This is the lower of two hub plates that hold the eight arms of a 9 kg camera drone. Five are needed a year. Positions are from the hub's centre.

- Arms lie every 45°, the first along +x. Each has two clamps, 8 mm long and 40 mm wide, at radii 62 and 108 mm. Their M3 screws stand 16 mm to either side of the arm's axis.
- A hard landing puts about 610 N up on an outer clamp and 510 N down on the inner one. A second plate 30 mm above shares this.
- Four hanging posts, 7 mm across, take M3 screws at radius 50 mm, on the x and y axes.
- Wiring needs a 75 mm clear circle in the middle, inside an edge guard 1.5 mm thick that laps 2.5 mm over the plate.
- Midway between arms, a speed controller 42 × 24 mm lies underneath, centred at radius 93 mm. A tie 3.6 × 1 mm goes round its 24 mm width.
- Used outdoors in dry weather; low mass matters.

The clamps tie this plate to its partner 30 mm away, so it works mainly in tension and compression and can be thin. I take 1.5 mm 7075-T6 sheet, laser cut.

The outline has sixteen sides, with a 44 mm flat across each arm at 115 mm. That leaves 5.3 mm of metal outside the outer screw holes.

The middle opening is 82 mm. Inside the guard 79 mm stays clear, and the guard's lip ends 3 mm short of the hanging posts.

Under each arm, between the two clamps, a window of 30 × 24 mm with 6 mm corners stays 4 mm clear of both. The eight windows save 23 g.

The tie slots are 7 × 3 mm, centred 13.5 mm to each side of the controller's middle. Their inner edges line up with its sides, so the tie pulls straight. All screw holes are 3.4 mm.

Laser cutting leaves sharp edges, which can cut the ties and fingers. So after cutting, the edges are broken by 0.3 mm on both faces, round the outline and every opening.

The part in CadQuery (millimetres):

```python
"""Lower plate. The wiring passes up through the well in its middle."""

import cadquery as cq

BOOMS = 8
BOOM_PITCH = 360 / BOOMS
PLATE_T = 1.5
M3_CLEAR = 3.4
CLAMP_SCREWS = 32
HUB_R, HUB_FLAT, HUB_CORNER = 115, 44, 6
HUB_CLAMPS = (62, 108)
WELL_D = 82
WINDOW_R, WINDOW_L, WINDOW_W, WINDOW_CORNER = 85, 30, 24, 6  # under each boom
BELLY_POSTS = 4
BELLY_POST_R = 50
ESC_W = 24
ESC_R = 93
TIE_SLOT_L, TIE_SLOT_W = 7, 3
EDGE_BREAK = 0.3  # on both faces, round the outline and every opening


def per_boom(points, start=0):
    """The points repeated at every boom, each turned with its boom."""
    return [
        cq.Location((0, 0, 0), (0, 0, 1), start + BOOM_PITCH * k) * cq.Location((x, y, 0))
        for k in range(BOOMS)
        for x, y in points
    ]


def clamp_holes(stations):
    return [(x, side * CLAMP_SCREWS / 2) for x in stations for side in (-1, 1)]


def hub_outline():
    """Sixteen sides, with a flat across each boom."""
    corners = per_boom([(HUB_R, side * HUB_FLAT / 2) for side in (-1, 1)])
    return [corner.toTuple()[0][:2] for corner in corners]


windows = (
    cq.Workplane("XY")
    .polarArray(WINDOW_R, 0, 360, BOOMS)
    .rect(WINDOW_L, WINDOW_W)
    .extrude(PLATE_T)
    .edges("|Z")
    .fillet(WINDOW_CORNER)
)

tie_slots = (
    cq.Workplane("XY")
    .pushPoints(per_boom([(ESC_R, side * (ESC_W + TIE_SLOT_W) / 2) for side in (-1, 1)], BOOM_PITCH / 2))
    .slot2D(TIE_SLOT_L, TIE_SLOT_W)
    .extrude(PLATE_T)
)

plate = (
    cq.Workplane("XY")
    .polyline(hub_outline())
    .close()
    .extrude(PLATE_T)
    .edges("|Z")
    .fillet(HUB_CORNER)
    .cut(windows)
    .cut(tie_slots)
)
plate = plate.faces(">Z").workplane(origin=(0, 0, 0)).hole(WELL_D)
plate = (
    plate.faces(">Z")
    .workplane(origin=(0, 0, 0))
    .pushPoints(per_boom(clamp_holes(HUB_CLAMPS)))
    .hole(M3_CLEAR)
)
plate = (
    plate.faces(">Z")
    .workplane(origin=(0, 0, 0))
    .polarArray(BELLY_POST_R, 0, 360, BELLY_POSTS)
    .hole(M3_CLEAR)
)

result = plate.faces("<Z or >Z").edges().chamfer(EDGE_BREAK)
```
